Under the chin of a reception robot, a small depth camera watches the floor through the 4 mm wall of the head, and this part fixes it there. Datum is the skin's outside midway between the camera's two 9 mm barrels, which stand 14 mm apart and pass out through the wall; z points outward, 30° ahead of straight down. The camera's board is 44 × 20 mm, its front lies at z −12, and it has screw holes 37 mm apart for 2.2 mm tapping screws 6.5 mm long. The wall is slightly curved, nothing may show outside, and the robot is built 100 times a year.

The camera must look in a set direction from a wall that isn't flat. The holder is therefore a block with one flat face for the board and one face that copies the inside of the chin, with 0.1 mm left for adhesive. A shape like that, 100 times a year, is printed in PA12 without any tool.

Its outline matches the board, 44 × 20 mm. About 8 mm of height fills the room between wall and board, so the lenses end near the outer skin. A slot 13 mm wide clears both barrels by 2 mm, and the barrels themselves find the holes in the wall and place the holder while the bond sets.

Two 1.7 mm pilot holes, 6 mm deep, take the tapping screws, which reach 4.9 mm into them past a 1.6 mm board. They stop short of the bonded face.

The model, in build123d:

```python
"""Depth camera holder. Its sole follows the inside of the chin, and the camera's two barrels find their holes."""

import functools
import math
from build123d import *

UP = (Align.CENTER, Align.CENTER, Align.MIN)
GLUE = 0.1  # least bond line against the moulded shells
WALL = 4
HEAD = [  # depth behind the face, half width, below and above the screen's middle, fullness
    (-10, 213, 192, 198, 3.05), (20, 217, 201, 209, 3), (60, 222, 204, 220, 2.85), (100, 224, 197, 225, 2.7),
    (140, 221, 182, 221, 2.5), (180, 211, 164, 207, 2.35), (215, 190, 147, 185, 2.2), (245, 160, 130, 157, 2.1),
    (270, 123, 111, 123, 2), (286, 88, 88, 88, 2), (297, 54, 54, 54, 2)]
FACE_Y = -67
FACE_Z = 865
FACE_LEAN = 22.5
CHIN_AT = 32
DEPTH_LENS_D = 9
DEPTH_PITCH = 14
DEPTH_BOARD = (44, 20)
DEPTH_BACK = 12
DEPTH_SCREWS = 37
FACE = Plane((0, FACE_Y, FACE_Z), x_dir=(-1, 0, 0), z_dir=Vector(0, 1, 0).rotate(Axis.X, -FACE_LEAN))


def oval(plane, half_width, below, above, fullness, count=24):
    """A closed section: fullness 2 is an ellipse, 3 a rounded square."""
    points = []
    for k in range(count):
        s, c = math.sin(2 * math.pi * k / count), math.cos(2 * math.pi * k / count)
        r = (abs(s) ** fullness + abs(c) ** fullness) ** (-1 / fullness)
        points.append(plane.from_local_coords((-half_width * r * s, (above - below) / 2 + (above + below) / 2 * r * c)))
    return Face(Wire([Edge.make_spline(points, periodic=True, parameters=list(range(count + 1)))]))


def skin(plane, rows, wall=0):
    """A smooth solid through rows of sections along the plane's normal; with a wall, the room inside it."""
    sections = []
    for k, (at, *sizes, fullness) in enumerate(rows):
        before, after = rows[max(k - 1, 0)], rows[min(k + 1, len(rows) - 1)]
        slopes = [(b - a) / (after[0] - before[0]) for a, b in zip(before[1:], after[1:])]
        corner = (sizes[0] * 2 ** (0.5 - 1 / fullness) - wall) / (sizes[0] - wall)
        sections.append(oval(plane.offset(at), *(size - wall * math.hypot(1, slope) for size, slope in zip(sizes, slopes)), 1 / (0.5 - math.log2(corner))))
    with BuildPart() as body:
        loft(sections)
    return body.part


@functools.cache
def skull(wall=0):
    return skin(FACE, HEAD, wall)


@functools.cache
def chin_plane():
    """The plane that touches the head's underside, ahead of the neck; z points out, 30 degrees ahead of straight down."""
    point, normal = min(skull().find_intersection_points(Axis(FACE.offset(CHIN_AT).origin, FACE.y_dir)), key=lambda hit: hit[0].Z)
    return Plane(point, x_dir=(1, 0, 0), z_dir=(0, normal.Y, normal.Z))


with BuildPart() as holder:
    with BuildSketch():
        RectangleRounded(*DEPTH_BOARD, 4)
        SlotCenterToCenter(DEPTH_PITCH, DEPTH_LENS_D + 4, mode=Mode.SUBTRACT)
    extrude(amount=-DEPTH_BACK)
    add(chin_plane().location.inverse() * skull(WALL + GLUE), mode=Mode.INTERSECT)
    with Locations((0, 0, -DEPTH_BACK)), GridLocations(DEPTH_SCREWS, 0, 2, 1):
        Cylinder(0.85, 6, align=UP, mode=Mode.SUBTRACT)

result = holder.part
```
